A freezer's foam-filled door has a steel outer pan and a plastic inner panel. We need the upright pieces that close the gap between them along both sides and hold the door's gasket.

Measure inward from the outer face of the door's edge, and in depth from the door's inner face.
- The pan's wall is 1 mm thick and ends level with the inner face. The door is 1,525 mm high.
- The panel is 2 mm thick, starts 46 mm in and must lie flush.
- The gasket's dart is centred 35 mm in. Its neck is 3.8 mm wide, its barbs 5.4 mm, starting 2 mm deep, and its tip is 7 mm deep.
- Horizontal pieces of the same profile meet yours at the corners.

Foam rises behind it and must not leak out. The pan is at room temperature and the panel is cold, so little heat may cross. Two a door, 4,000 a year.

One constant section along 1.5 m calls for an extrusion, and PVC keeps metal from bridging the warm pan and the cold panel.

The section follows its neighbours from the outside in. A leg 15 mm deep lies against the pan's wall, for bonding and to hold back the foam. A 2 mm web runs from it to the gasket's groove. The groove's mouth is 4 mm wide, then it opens to 7 mm and ends 8 mm deep, so each barb hooks 0.7 mm behind the lip. Beyond it a ledge, 2 mm down and reaching 56 mm in, carries 10 mm of the panel's edge flush with the rim.

Most walls are 2 mm, so the profile cools evenly. The ends are sawn at 45 degrees to meet the horizontal pieces, which leaves 1,523 mm at the longest edge.

The part in FreeCAD (millimetres):

```python
"""Rim upright."""

import FreeCAD as App
import Part
from FreeCAD import Vector


def mirrored(corners):
    return corners + [(-x, y) for x, y in corners[::-1]]


HEIGHT = 1525
SKIN = 1
TRIM = 15
LAND = 35
LINING = 2
RIM_BODY = [(44.5, 0), (44.5, -LINING), (56, -LINING), (56, -4), (40.5, -4), (40.5, -10), (29.5, -10), (29.5, -2), (3, -2), (3, -TRIM), (SKIN, -TRIM), (SKIN, 0)]
RIM_SECTION = RIM_BODY + [(LAND + u, v) for u, v in mirrored([(-2, 0), (-2, -2), (-3.5, -2), (-3.5, -8)])]  # groove for the gasket's dart


def outline(points):
    """A face from its corner points."""
    return Part.Face(Part.makePolygon(points + points[:1]))


section = RIM_SECTION
length = HEIGHT

p = outline([Vector(-length / 2, y, z) for y, z in section]).extrude(Vector(length, 0, 0))
mitre = outline([Vector(-length / 2, 0, -30), Vector(length / 2, 0, -30), Vector(0, length / 2, -30)])
p = p.common(mitre.extrude(Vector(0, 0, 60)))

result = p
Part.show(result)
```
